An instrument's tray runs out through its front panel, and a swinging flap closes the gap. This part lines the opening and carries the flap. Datum: middle of the tray y = 0, tray underside z = 0, panel front x = 0 with x inward, mm.
- Panel: 14 thick, opening 146.4 wide, z −29.2 to 32.2, corners 3.5. The part comes in from behind, where 24 is free.
- Tray with plate: 128 wide, z 0 to 23.4. Without a plate, the tray's rim is at z = 13 and its nest's floor at z = 9. It runs in at 20 N, and back out if it lags.
- Flap: 133 wide, 3 thick, flush with the panel's front when shut, z −24 to 27.5. It turns on 3 mm pins at x = 3.5, z = −7; its lower end swings inward and its top outward.
- The frame must stop the flap when shut, and shade the gap above it.
- Loads: the flap's weight, under 1 N.
- Room light outside, dust; 80 a year.

The flap needs a stop, two pivots and a shaded edge, all within 14 mm of panel. One printed PA12 frame, painted black, holds them. It can be fitted with its flap on the bench before it goes into the panel.

The body is 146 × 61 mm, 0.2 mm smaller than the opening on each side. A rim 2 mm thick and 4 mm wide stops it against the panel's back and gives a face for glue.

The passage is 134 mm wide and ends at z = 24.5, 1.1 mm over the plate. In the front 3 mm it is 3.5 mm higher. That step is the flap's stop, and the flap overlaps it by 3 mm, so no light comes straight over the top. Gaps of 0.5 mm at the sides and 1 mm below remain, the price of free swing.

The frame doesn't keep fingers out. When an empty nest runs in, 15.5 mm are open over its floor and only 11.5 mm over the rim that follows, so a finger in the nest is nipped under the passage's top edge. That edge can't come lower, as a plate must pass. The guard is the tray's drive, so its limit of 20 N and its backing out must stay, and be tried on each instrument.

The pivot holes, 3.1 mm, go through the 6 mm side walls from outside. Once the frame is in the panel, the panel traps the pins.

The part in CadQuery (millimetres):

```python
"""Flap frame. It goes into the panel from behind, which traps the flap's pins; the flap shuts on the rebate along its top.
The brief's zero lies at x = -584, y = 176, z = 196 here, and inward is -x."""

import cadquery as cq

BEZEL_X = -598
LOWER_X = -584
NEST_AT = (-700, 176)
TRAY_W = 128
TRAY_SLOT = (NEST_AT[1], 207.5, TRAY_W + 6, 26)  # middle in y and in z, width, height; 1.1 over a plate, but a finger passes over an empty nest
FLAP_T = 3
FLAP_Z = (172, 223.5)
FLAP_PIVOT = (LOWER_X - 3.5, 189)
FLAP_FRAME_W = 146
FLAP_FRAME_Z = (167, 228)


def flap_frame_plate(start, end, grow=0):
    height = FLAP_FRAME_Z[1] - FLAP_FRAME_Z[0]
    return (
        cq.Workplane("YZ", origin=(start, TRAY_SLOT[0], sum(FLAP_FRAME_Z) / 2))
        .rect(FLAP_FRAME_W + 2 * grow, height + 2 * grow)
        .extrude(end - start)
        .edges("|X")
        .fillet(3.3 + grow)
    )


def opening(x, z):
    return cq.Workplane("XY", origin=(x[0], TRAY_SLOT[0], z[0])).box(
        x[1] - x[0], TRAY_SLOT[2], z[1] - z[0], centered=(False, True, False)
    )


pivot_bore = (
    cq.Workplane("XZ", origin=(FLAP_PIVOT[0], TRAY_SLOT[0], FLAP_PIVOT[1]))
    .circle(3.1 / 2)
    .extrude(FLAP_FRAME_W / 2, both=True)
)

frame = (
    flap_frame_plate(BEZEL_X, LOWER_X)
    .union(flap_frame_plate(BEZEL_X - 2, BEZEL_X, 4))
    .cut(opening((BEZEL_X - 2, LOWER_X), (FLAP_Z[0] - 1, TRAY_SLOT[1] + TRAY_SLOT[3] / 2)))
    .cut(opening((LOWER_X - FLAP_T, LOWER_X), (FLAP_Z[0], FLAP_Z[1] + 0.5)))
    .cut(pivot_bore)
)

result = frame
```
